Two gears in a small train must be kept at their height on fixed 2 mm pins, and the same part has to serve both. In each place the gap between the gear's end face and the fixed face opposite is 6.6 mm, of which 0.1 mm should remain as play. At one of them a neighbouring wheel passes close by: its tooth tips come within 2.13 mm of the pin's axis, between 0.6 and 1.8 mm from the gear's end face. The gears are spur gears, so the axial push is slight, but their faces rub at up to 1,980 rpm in grease. Annual quantity: 60,000.

Light thrust, steady rubbing and 60,000 a year suit acetal, moulded over a core pin. The length is 6.5 mm, which leaves the 0.1 mm of play.

The passing wheel sets the outside. With 2.13 mm from the axis to its tips, a diameter of 3.9 mm takes 1.95 mm of that. Half a degree of draft narrows the tube to about 3.8 mm at its far end. Fitted with the narrow end at the gear, it clears the teeth by about 0.2 mm when centred, and by 0.1 mm at the end of its play on the pin.

The bore is 2.2 mm, loose on the 2 mm pin, and the spacer may stand still or creep round. The wall is then 0.85 mm at the wide end, enough to fill easily. The gate sits at that wide end.

The part in CadQuery (millimetres):

```python
"""Long spacer."""

import cadquery as cq

END_PLAY = 0.1  # the least at each end of a gear or shaft
DRAFT = 1
SHEET = 0.8
SPLIT_Z, CUP_DEPTH = 22, 16.5
EMBOSS = 0.8
MOTOR_Z = SPLIT_Z + CUP_DEPTH
ROOF_Z = MOTOR_Z - SHEET
PANEL_Z = SPLIT_Z - SHEET - EMBOSS
FRONT_BUSH = dict(bore=6, shank=9, collar=10, collar_h=3, length=2)
MESHES = [(0.4, 10, 43, 2.4), (0.4, 10, 43, 1.2), (0.5, 10, 34, 3), (0.6, 12, 27, 4)]
WHEEL_GAP = 0.6
SPACER_BORE = 2.2
PIN_COLLAR_H = 0.8
SHIM_T = 0.2
SPACER_D = 3.9
WHEEL_W = [mesh[3] for mesh in MESHES]
OUT_WHEEL_Z = PANEL_Z + FRONT_BUSH["length"] + SHIM_T + END_PLAY
WHEEL_Z = [OUT_WHEEL_Z + sum(w + WHEEL_GAP for w in WHEEL_W[k + 1:]) for k in range(4)]
PIN_COLLAR_Z = ROOF_Z - PIN_COLLAR_H
SPACER_L = PIN_COLLAR_Z - END_PLAY - WHEEL_Z[2] - WHEEL_W[2]
outside = SPACER_D
bore = SPACER_BORE
height = SPACER_L
taper = DRAFT / 2

result = (
    cq.Workplane("XY")
    .circle(outside / 2)
    .extrude(height, taper=taper)
    .faces(">Z")
    .workplane(origin=(0, 0, 0))
    .hole(bore)
)
```
